- Centres the rotor of a motor that hangs with its propeller below, and passes the thrust to a bearing.
- Datum: z = 0 on the axis at the motor's pod; z upward.
- Bearings: bore 6 mm, inner rings 8.9 mm outside, at z = −14 to −9 and 6.5 to 11.5. They must slide on without force. Between the inner rings sits a loose spacer, bore 6.1 mm, 8 mm outside and 15.45 mm long, which takes any force beyond the preload that squeezes the two rings together. The thrust still passes through the lower bearing's balls.
- Above them, a wave washer 0.6 mm high when compressed and a DIN 471 6 × 0.7 circlip.
- Bell: 6 mm bore from z = −15.5 to −26, with an M3 grub screw at z = −19.75.
- Below: a propeller hub to −33, a 5 mm propeller and a 1.5 mm washer, all centred on 4 mm.
- Thrust 55 N upward. The drive torque goes from bell to propeller through screws, not through the shaft.
- Rain and spray; 480 yearly.

Thrust comes up from the bell, so the shaft has a collar between bell and lower bearing. The collar is 8.5 mm across and 1.5 mm thick. It stays inside the 8.9 mm inner ring, touches nothing that stands still, and sees (55 + 15) N / 28.5 mm² = 2.5 MPa, for the wave washer's 15 N adds to the thrust.

Type 303 stainless resists rain and turns cleanly. The shaft is 53.7 mm long, with the journal cut on a centre.

The journal is 5.992 mm, a sliding fit, so assembly puts no force through the balls. A groove at z = 12.1, 0.8 mm wide and 5.7 mm in diameter, takes the circlip. This preloads the bearings and keeps the rotor from dropping when it stands.

Below the collar the shaft is 5.98 mm for the bell, with a flat 0.5 mm deep for the grub screw. It then steps down to 3.96 mm and reaches z = −39.5, so one pilot centres hub, propeller and washer.

CAD program (CadQuery, mm):

```python
"""Motor shaft."""

import cadquery as cq

TUBE_END = -14
BEARING_BORE = 6
BEARING_W = 5
BEARING_Z = (TUBE_END, 6.5)
JOURNAL_PLAY = 0.008
PRELOAD_H = 0.6  # the wave washer under the circlip, free 1.2, holds both bearings at 15 N
BELL_SEAM = -16
BELL_LOW = -23.5
WINDOW_Z = (BELL_SEAM + BELL_LOW) / 2
COLLAR_D, COLLAR_LOW, SHAFT_TOP, FLAT_DEEP, FLAT_W = 8.5, -15.5, 14.2, 0.5, 4
CLIP_GROOVE = 5.7
CLIP_SLOT = 0.8
HUB_TOP = -26
PROP_SEAT = -33
PROP_PILOT = 4
PROP_HUB = 5
WASHER_T = 1.5

SHAFT_R, PILOT_R, SHAFT_END = BEARING_BORE / 2, PROP_PILOT / 2 - 0.02, PROP_SEAT - PROP_HUB - WASHER_T
JOURNAL_R = (BEARING_BORE - JOURNAL_PLAY) / 2
SHAFT_ABOVE = [(JOURNAL_R - 0.3, SHAFT_TOP), (JOURNAL_R, SHAFT_TOP - 0.3), (JOURNAL_R, TUBE_END), (COLLAR_D / 2, TUBE_END), (COLLAR_D / 2, COLLAR_LOW)]
SHAFT_BELOW = [(PILOT_R - 0.4, SHAFT_END), (PILOT_R, SHAFT_END + 0.4), (PILOT_R, HUB_TOP + 0.3), (SHAFT_R - 0.31, HUB_TOP + 0.3), (SHAFT_R - 0.01, HUB_TOP + 0.6), (SHAFT_R - 0.01, COLLAR_LOW)]
CLIP_Z = BEARING_Z[1] + BEARING_W + PRELOAD_H

shaft = (
    cq.Workplane("XZ")
    .polyline([(0, SHAFT_TOP), *SHAFT_ABOVE, *reversed(SHAFT_BELOW), (0, SHAFT_END)])
    .close()
    .revolve(360, (0, 0, 0), (0, 1, 0))
)
groove = (
    cq.Workplane("XY", origin=(0, 0, CLIP_Z))
    .circle(CLIP_GROOVE)
    .circle(CLIP_GROOVE / 2)
    .extrude(CLIP_SLOT)
)
# for the grub screw
flat = cq.Workplane("XY", origin=(SHAFT_R - FLAT_DEEP, 0, WINDOW_Z)).box(
    COLLAR_D - (SHAFT_R - FLAT_DEEP), 10, FLAT_W, centered=(False, True, True)
)

result = shaft.cut(groove).cut(flat)
```
